Four microphones stand in a row along the lower edge of a bare camera board. They need a guard against fingers that lets sound in. It should push on and pull off by hand, with no holes in the board.

Datum: the middle of the row on the board's front face; x sideways, y up, z forward. The microphones are at x ±10.5 and ±31.5 mm. Each wears a rubber sleeve 6.8 mm across and 4.6 mm high. The board's lower edge is at y 1.5 mm, so the microphones overhang it. Small components begin at y 11.2 mm within 9 mm of the middle; further out, solder joints begin at y 12 mm and two lamps at y 13.9 mm. When the head tilts fully down, its yoke and the pan servo in it come to z -0.4 mm just below the board, within 8.2 mm of the middle, and in front of z 0 from y -6.7 mm down; the guard must stay clear of them.

The head tilts, so the guard should be light; otherwise it carries only the push of a finger. Indoor use. The yearly need is 1,500.

The sleeves are the only thing to hold on to, so the guard is four cups joined by a bar, moulded in ABS.

Each cup has a 7 mm bore, 0.2 mm wider than the sleeve. Three small ribs inside touch a circle of 6.65 mm and squeeze the rubber. Ribs grip more evenly than a tight bore would, because the rubber can bulge between them. The push-on force is to be tested. The cups are 5.6 mm deep inside, so 1 mm stays free in front of each microphone, behind a 3 mm sound hole.

The bar is 3.4 mm high and hollow from behind, with walls of about 1.2 mm like the cups. That keeps it light and mostly free of sink marks. The bar's upper corners beside the cups are solid and nearly 3 mm thick, and the flaps are 2 mm thick, so shallow sinks may show there. Two flaps above the bar lie on the board and stop the guard from tipping back at the top. They end at y 11.8 mm, just below the solder. Two shorter flaps point down. A finger that pushes below the board's edge, on the cups' middles or on these lower flaps, tips the guard the other way and lifts the upper flaps. Only the cups' hold on the sleeves resists that, and the load goes into the microphones' soldered legs. At the lower flaps' tips, 8 mm below the edge, a push of 10 N makes 80 N mm. Test this together with the push-on force, before the mould is ordered.

The model, in FreeCAD:

```python
"""Microphone bar."""

import math
import FreeCAD as App
import Part
from FreeCAD import Vector

DRAFT, FINE_DRAFT = 0.7, 0.55  # degrees on the mouldings: walls; shafts and bores
LEAD_IN = 0.3
MIC_PITCH = 21
MIC_Y = -13.8  # the row's height; BAR_Y and the flaps' y count from the same zero, 13.8 mm above the row
MIC_X = [MIC_PITCH * (k - 1.5) for k in range(4)]
CUP_D, CUP_STEP, CUP_H, CUP_TOP_T, SOUND_HOLE = (9.3, 8.9), 3, 6.8, 1.2, 3
CUP_BORE, CUP_RIB, CUP_GRIP = 7, 0.8, 6.65  # three ribs in each cup squeeze its sleeve
BAR_Y, BAR_H, BAR_WALL = (-16.3, -8.8), 3.4, 1.2
FLAPS, FLAP_H, FLAP_RIB = [(12, 29.3, -8.9, -2), (14.5, 24, -16.2, -20.3)], 2, (1, 3)  # x from, to; y from, to


def polar(r, angle):
    return Vector(r * math.cos(math.radians(angle)), r * math.sin(math.radians(angle)), 0)


def outline(x, y, z, inset=0):
    x0, x1, y0, y1 = x[0] + inset, x[1] - inset, y[0] + inset, y[1] - inset
    return Part.makePolygon([Vector(x0, y0, z), Vector(x1, y0, z), Vector(x1, y1, z), Vector(x0, y1, z), Vector(x0, y0, z)])


def pad(x, y, z, draft=0):
    """A rectangular pad or pocket; x, y and z are each (from, to)."""
    x, y = sorted(x), sorted(y)
    height = z[1] - z[0]
    if not draft:
        return Part.makeBox(x[1] - x[0], y[1] - y[0], height, Vector(x[0], y[0], z[0]))
    inset = height * math.tan(math.radians(draft))
    return Part.makeLoft([outline(x, y, z[0]), outline(x, y, z[1], inset)], True, True)


def boss(places, d, z, draft=0):
    """Round bosses or holes along z, d across at z[0]."""
    height = z[1] - z[0]
    bases = [place + Vector(0, 0, z[0]) for place in places]
    if not draft:
        return [Part.makeCylinder(d / 2, height, base) for base in bases]
    end_r = d / 2 - height * math.tan(math.radians(draft))
    return [Part.makeCone(d / 2, end_r, height, base) for base in bases]


cups = [Vector(x, 0, 0) for x in MIC_X]
bar_y = [y - MIC_Y for y in BAR_Y]

bar = pad((MIC_X[0], MIC_X[-1]), bar_y, (0, BAR_H), 2)
flaps = []
for x0, x1, y0, y1 in FLAPS:
    for side in (1, -1):
        y = (y0 - MIC_Y, y1 - MIC_Y)
        flaps.append(pad((side * x0, side * x1), y, (0, FLAP_H)))
        for x in (x0, x1 - FLAP_RIB[0]):
            flaps.append(pad((side * x, side * (x + FLAP_RIB[0])), y, (0, FLAP_RIB[1])))
bar = bar.multiFuse(flaps).removeSplitter()
bar = bar.multiFuse(boss(cups, CUP_D[0], (0, CUP_STEP), 1)).removeSplitter()
bar = bar.multiFuse(boss(cups, CUP_D[1], (CUP_STEP, CUP_H), DRAFT)).removeSplitter()
bar = bar.makeFillet(0.4, [e for e in bar.Edges if e.CenterOfMass.z > CUP_H - 0.01])

pockets = []
for left, right in zip(MIC_X, MIC_X[1:]):
    pockets.append(pad((left + CUP_D[0] / 2 + 0.3, right - CUP_D[0] / 2 - 0.3), (bar_y[0] + BAR_WALL, bar_y[1] - BAR_WALL), (0, BAR_H - BAR_WALL), 2))
bar = bar.cut(pockets)
bar = bar.cut(boss(cups, CUP_BORE, (0, CUP_H - CUP_TOP_T), FINE_DRAFT))
ribs = [cup + polar((CUP_GRIP + CUP_RIB) / 2, 90 + 120 * k) for cup in cups for k in range(3)]
bar = bar.multiFuse(boss(ribs, CUP_RIB, (0, CUP_H - CUP_TOP_T))).removeSplitter()
bar = bar.cut(boss(cups, SOUND_HOLE, (0, CUP_H)))
bar = bar.cut(boss(cups, CUP_BORE + LEAD_IN, (0, 2 * LEAD_IN), 35))

result = bar.removeSplitter()
Part.show(result)
```
